- Closes the front of a robot's welded pedestal and helps to carry the arm.
- Below: a base plate, the datum. The inside of the wall's lower edge stands 338 mm from the swing axis.
- Above: a top plate, its underside 410 mm over the base plate.
- Left and right: two side walls, also 338 mm from the axis at their lower inside edges. All four walls lean inward by 7°.
- Load: a forward tipping moment estimated at 20 kN m, shared with the rear wall, and a swing torque of 4.2 kN m shared by all four.
- No cable, hose or hand needs to pass here. Oil mist and scale settle on everything.
- 150 pedestals a year.

Nothing passes through this wall, so it stays a plain trapezoid without an opening: about 676 mm wide at the foot, 575 mm at the top and 412 mm along the slope. I cut it from 12 mm S235, which welds without preheating.

The tipping moment puts about 20 / 0.59 = 34 kN into the wall. Over 575 x 12 mm that is 5 MPa, so strength would allow thinner plate. I keep 12 mm for a stiff footing under a long arm and for sound fillet welds to the much thicker plates above and below.

The edges are cut square, not bevelled to the 7° lean. That leaves a wedge of 1.5 mm at the outside of the foot and at the inside of the top, which is less work to weld over than to machine away.

The part in build123d (millimetres):

```python
"""Front wall, drawn lying flat: X runs along its lower inside edge, from the middle, Y up the slope, and Z from the inside face outward.

plate_top, wall_z and top_z are heights over the floor; the base plate's top is at wall_z.
"""

import math
from collections import namedtuple
from build123d import *

Disc = namedtuple("Disc", "x y r")  # a round boss in an outline; a plain (x, y, r) is a corner with its radius
plate_top = 170
base_t = 30
wall_t, wall_lean, wall_foot = 12, 7, 338  # wall_foot: from the axis to the inside of a wall's lower edge
wall_z = plate_top + base_t
top_z = 610
wall_length = (top_z - wall_z - wall_t * math.sin(math.radians(wall_lean))) / math.cos(math.radians(wall_lean))


def outline(rows, grow=0):
    """The face that runs anticlockwise round discs and through rounded corners, moved outward by grow."""
    sides, bends = [], []
    for a, b in zip(rows, rows[1:] + rows[:1]):
        ra, rb = (row.r if isinstance(row, Disc) else 0 for row in (a, b))
        t = math.atan2(b[1] - a[1], b[0] - a[0]) + math.asin((ra - rb) / math.dist(a[:2], b[:2]))
        normal = Vector(math.sin(t), -math.cos(t))
        sides.append((normal, normal.dot(Vector(*a[:2])) + ra + grow))
    for row, (n0, c0), (n1, c1) in zip(rows, sides[-1:] + sides, sides):
        if isinstance(row, Disc):
            centre, r = Vector(row.x, row.y), row.r + grow
        else:
            turn = n0.cross(n1).Z
            r = row[2] and math.copysign(row[2], turn) + grow
            centre = Vector((c0 - r) * n1.Y - (c1 - r) * n0.Y, (c1 - r) * n0.X - (c0 - r) * n1.X) / turn
        bends.append((centre + n0 * r, Vector(-n0.Y, n0.X), centre + n1 * r))
    edges = []
    for (start, heading, end), following in zip(bends, bends[1:] + bends[:1]):
        if (end - start).length > 1e-6:
            edges.append(Edge.make_tangent_arc(start, heading, end))
        edges.append(Edge.make_line(end, following[0]))
    return Face(Wire(edges))


def wall_outline(half):
    top = half - wall_length * math.sin(math.radians(wall_lean))
    return outline([(-half, 0, 0), (half, 0, 0), (top, wall_length, 0), (-top, wall_length, 0)])


def inner_wall_outline():
    return wall_outline(wall_foot - wall_t * math.sin(math.radians(wall_lean)) * math.tan(math.radians(wall_lean)))


face = inner_wall_outline()
thickness = wall_t
openings = ()

with BuildPart() as piece:
    extrude(face, thickness, dir=(0, 0, 1))
    for opening in openings:
        extrude(opening, thickness, dir=(0, 0, 1), mode=Mode.SUBTRACT)

result = piece.part
```
